A farm jack needs one joint that fails before its costlier parts do, and this pin is that joint. It passes through two iron ears, from 12.7 to 20 mm either side of the middle, and through a link's two cheeks between them, from 8 to 12 mm. All holes are 12 mm. In normal use it carries 26 kN across its axis, shared by both sides; it must shear somewhere between 30 and 42 kN. It is pushed in from the rear and held in front by a standard M12 washer, 2.5 mm thick, and a 3.2 mm split pin, and users replace it in the field. The jack lives outdoors. Yearly need is 20,000, spares not counted.

The pin must shear at a known load, so its strength is set by two necks and not by the whole shank. Each neck is 9 mm in diameter and 2 mm wide, and is centred on the gap between an ear and the link's cheek, where the shear falls.

Soft cold-heading steel C10C shears at roughly 290 MPa, so the two necks go at 2 × 63.6 × 290 = 37 kN, inside the band. At 26 kN they see 204 MPa. I expect a small permanent set there, about 0.1 mm, on the first full load. The shear load should be confirmed on samples from each batch of steel, as it follows the steel's strength directly.

Elsewhere the shank is 11.8 mm, a free fit in the 12 mm holes, so a new pin pushes in by hand. The head is low and round, 22 mm across. The split pin's hole leaves 0.9 mm of end play. The pin is cold headed, necked, drilled and zinc plated, and is left unhardened on purpose.

CAD program (FreeCAD, mm):

```python
"""Lower link pin. z = 0 is under its head, against the rear ear, and the shank points down: the middle between the ears is at z = -20."""

import math

import FreeCAD as App
import Part
from FreeCAD import Vector

LINK_GAUGE = (4, 6)
PLAY = 0.7
SMALL_FACE = 20
LINK_IN = 8
LINK_PIN_D, LINK_TAIL = 11.8, 5
SPLIT_HOLE = 3.2
LINK_HOLE = 14
LINK_HEAD = (22, 4.5)
LINK_END_PLAY = 0.9
SHEAR_NECK = 9
SHEAR_GROOVE = 2
WASHER_12 = (13, 24, 2.5)
EAR_IN = LINK_IN + LINK_GAUGE[0] + PLAY
SHEAR_PLANES = [-SMALL_FACE + way * (EAR_IN - PLAY / 2) for way in (-1, 1)]


def split_hole_depth(half_width):
    """From under the head of a link pin to its cross hole."""
    return 2 * half_width + WASHER_12[2] + LINK_END_PLAY + SPLIT_HOLE / 2


def line(start, end):
    return Part.LineSegment(start, end).toShape()


def round_corner(start, corner, end):
    """Quarter circle from start to end, tangent to both sides of a square corner."""
    centre = start + end - corner
    middle = centre + (corner - centre) * math.sqrt(0.5)
    return Part.Arc(start, middle, end).toShape()


def link_pin(half_width):
    r, head, tip = LINK_PIN_D / 2, LINK_HEAD[0] / 2, -split_hole_depth(half_width) - LINK_TAIL
    top = LINK_HEAD[1]
    points = [
        Vector(0, 0, tip),
        Vector(r - 0.6, 0, tip),
        Vector(r, 0, tip + 1),
        Vector(r, 0, -0.2),
        Vector(r + 0.2, 0, 0),
        Vector(head - 0.5, 0, 0),
        Vector(head, 0, 0.5),
        Vector(head, 0, top - 1),
        Vector(head - 1, 0, top),
        Vector(0, 0, top),
    ]
    profile = Part.Wire([
        line(points[0], points[1]),
        line(points[1], points[2]),
        line(points[2], points[3]),
        round_corner(points[3], Vector(r, 0, 0), points[4]),
        line(points[4], points[5]),
        round_corner(points[5], Vector(head, 0, 0), points[6]),
        line(points[6], points[7]),
        round_corner(points[7], Vector(head, 0, top), points[8]),
        line(points[8], points[9]),
        line(points[9], points[0]),
    ])
    body = Part.Face(profile).revolve(Vector(0, 0, 0), Vector(0, 0, 1), 360)
    cross_hole = Part.makeCylinder(
        SPLIT_HOLE / 2,
        2 * LINK_PIN_D,
        Vector(-LINK_PIN_D, 0, -split_hole_depth(half_width)),
        Vector(1, 0, 0),
    )
    return body.cut(cross_hole)


# the shear pin: necked where the link meets each ear
pin = link_pin(SMALL_FACE)
for z in SHEAR_PLANES:
    base = Vector(0, 0, z - SHEAR_GROOVE / 2)
    groove = Part.makeCylinder(LINK_HOLE / 2, SHEAR_GROOVE, base).cut(
        Part.makeCylinder(SHEAR_NECK / 2, SHEAR_GROOVE, base)
    )
    pin = pin.cut(groove)

result = pin
Part.show(result)
```
